Two of these hold down the battery of a small outdoor vehicle, so 400 are needed a year.

Take the middle of the shelf's top as the origin, with x across.
- The battery weighs 13.5 kg, is 170 wide and 156 high, and stands on the shelf. Other parts locate it lengthwise.
- The shelf has M5 threads at x = ±99, one pair for each strap.
- The vehicle's walls are at x = ±110.
- Cables run along the battery's sides, from x = ±90 outwards and 32 or more above the shelf, and must not be rubbed.
- A 5 mm foam pad goes between strap and battery, and should be squeezed by about a third.
- A kerb can throw the battery upwards with its own weight, 132 N, shared by both straps.

The fitter lifts the battery out from above.

A hoop over the battery holds it down and also limits it sideways. I laser-cut a strip of mild steel, 30 wide and 2 thick, bend it four times and powder coat it.

Its legs stand 2 mm off the battery, with their outer faces at x = ±89. That leaves only 1 mm to the nearest cable, so the cables must be tied clear of the strap's edge. The feet turn outward to x = ±107, 3 mm short of the walls, with 5.5 mm holes at ±99 for screws driven from above. The cables pass over the feet and would trap them, so the fitter must unplug the battery, free these cables at one end and lay them aside before a key can reach the screws and the strap can come up.

The underside of the top lies at 159.5, so the pad is squeezed from 5 to 3.5 mm.

Each strap takes 66 N, spread over a span of 174 mm. Taken as a simple beam, 66 × 174/8 = 1,436 N mm over a modulus of 20 mm³ gives 72 MPa, well inside what S235 stands.

The part in FreeCAD (millimetres):

```python
"""Battery strap, drawn about its own middle on the shelf's top; the two stand 80 in front of and behind the shelf's middle."""

import math

import FreeCAD as App
import Part
from FreeCAD import Vector

TUB_X = 110
BATTERY = (170, 290, 156)
STRAP_X = 99
STRAP_PAD = 3.5
CLEAR = {3: 3.4, 4: 4.5, 5: 5.5, 6: 6.6, 8: 9}


def folded(line, t, radius):
    """The section of a bent sheet with square bends: line is one face, and the metal lies to its left."""
    line = [Vector(x, 0, z) for x, z in line]
    lefts = [(b - a).cross(Vector(0, 1, 0)).normalize() for a, b in zip(line, line[1:])]
    other = [p + (m + n) * (t / (1 + m.dot(n))) for p, m, n in zip(line, lefts[:1] + lefts, lefts + lefts[-1:])]

    # A bend to the left has its inside on the other face
    turns = [m.cross(n).y < 0 for m, n in zip(lefts, lefts[1:])]
    line_radii = [0] + [radius + t if left else radius for left in turns] + [0]
    other_radii = [0] + [radius if left else radius + t for left in turns] + [0]
    corners = line + other[::-1]
    radii = line_radii + other_radii[::-1]

    bends = []
    for i, (p, r) in enumerate(zip(corners, radii)):
        a = (p - corners[i - 1]).normalize()
        b = (corners[(i + 1) % len(corners)] - p).normalize()
        middle = p + (b - a) * (r * (1 - math.sqrt(0.5)))
        bends.append((p - a * r, middle, p + b * r, r))

    edges = []
    for i, (start, middle, end, r) in enumerate(bends):
        edges.append(Part.LineSegment(bends[i - 1][2], start).toShape())
        if r:
            edges.append(Part.Arc(start, middle, end).toShape())
    return Part.Face(Part.Wire(edges))


SIDES = (-1, 1)

half = [(BATTERY[0] / 2 + 2, BATTERY[2] + STRAP_PAD), (BATTERY[0] / 2 + 2, 0), (TUB_X - 3, 0)]
section = folded([(-x, z) for x, z in half[::-1]] + half, 2, 2)
strap = section.translated(Vector(0, -15, 0)).extrude(Vector(0, 30, 0))
holes = [Part.makeCylinder(CLEAR[5] / 2, 4, Vector(s * STRAP_X, 0, -1)) for s in SIDES]

result = strap.cut(holes)
Part.show(result)
```
